The upper edge of a stacker's lifting carriage bends when the forks are loaded. The carriage plate is 12.7 mm thick with its top at 488 mm, and is held by two side brackets whose inner faces are 439.5 mm apart. Inside them, 133 mm either side of the middle, two fork ribs pull the plate's upper edge toward the forks with 5.4 kN each; they end 12.7 mm below the plate's top. Design the stiffener that goes between the brackets on the plate's mast side, welded to all three. Two lifting chains run past it, their nearest faces 49.3 mm from the plate's mast-side face, and must never touch it. We need 200 a year.

The pull is horizontal, so the stiffener should be deep horizontally: a flat bar lying on its side behind the plate's top edge. The chains limit that depth. I take 44.3 mm, which leaves them 5 mm.

Between bracket and rib the lever is 87 mm, so the bar sees 5400 × 87 = 470 N m. In 12.7 mm plate its modulus is 12.7 × 44.3² / 6 = 4150 mm³, which gives 113 MPa even if the carriage plate doesn't help. S355 carries that easily. The thickness also fills the height above the ribs exactly, so the bar ends flush with the plate.

It is a plain rectangle, 439.5 mm long to fit between the brackets, laser-cut with its edges broken by 0.3 mm. It needs no holes or bends.

The part in CadQuery (millimetres):

```python
"""Top bar. Stiffens the carriage between the roller brackets. The plate's mast-side face is at x = 22.3, with the forks toward +x; z = 0 is the bar's underside, 12.7 below the plate's top"""

import cadquery as cq

T13 = 12.7
T19 = 19.05
EDGE_BREAK = 0.3  # on the cut edges that a hand meets
MAST_IN = 245
CHANNEL_H = 50.8
CHANNEL_T = 12.7
WEB_OUT = MAST_IN + CHANNEL_H
WEB_IN = WEB_OUT - CHANNEL_T
HEEL = 35
CARRIAGE_X = HEEL - T13
GUIDE_ROLLER_H = 44
BRACKET_OUT = WEB_IN - GUIDE_ROLLER_H - 0.3  # the side rollers are set in the welded mast, for 0.3 a side at its narrowest
BRACKET_IN = BRACKET_OUT - T19

bar = (
    cq.Workplane("XY", origin=(-22, 0, 0))
    .box(CARRIAGE_X + 22, 2 * BRACKET_IN, T13, centered=(False, True, False))
    .edges("not |Z")
    .chamfer(EDGE_BREAK)
)

result = bar
```
